When a folding arm swings too far, its flat steel side strikes an upright steel pin, 20 mm across and 75 mm long, and the pin needs a cushion. The pin hangs 280 mm from the arm's pivot. Its top 8 mm are taken by a weld, and the arm meets only its lowest 25 mm, from either side. The arm's side lies 65 mm from its own centre line, and it must still fold to 160° from straight. Each blow brings 5.6 J. There is dust and some grease about, and 60 machines a year use one each.

A bare pin would ring and dent the arm's painted side, so it wears rubber. If an 8 mm wall gives by half, 5.6 J over 4 mm is 1.4 kN on average and about 2.8 kN at the peak, still to be tested. NBR stands the grease.

With that wall the sleeve is 36 mm across. The arm then stops where its centre line is 65 + 18 = 83 mm from the pin, at 163°, past the 160° asked for. The length is 67 mm, the whole pin less its weld. A plain round tube works the same for blows from both sides and needs no mould: it is cut from stock rubber tube with a 20 mm bore and glued on.

The model, in FreeCAD:

```python
"""Buffer sleeve."""

import FreeCAD as App
import Part
from FreeCAD import Vector

UP = Vector(0, 0, 1)
STOP_L = 75
BUFFER_D = 36
SLEEVE_L = STOP_L - 8  # clear of the pin's weld


def rod(d, at, way, length):
    return Part.makeCylinder(d / 2, length, at, way)


def disc(d, bore, t):
    return rod(d, Vector(0, 0, 0), UP, t).cut(rod(bore, Vector(0, 0, 0), UP, t))


sleeve = disc(BUFFER_D, 20, SLEEVE_L)

result = sleeve
Part.show(result)
```
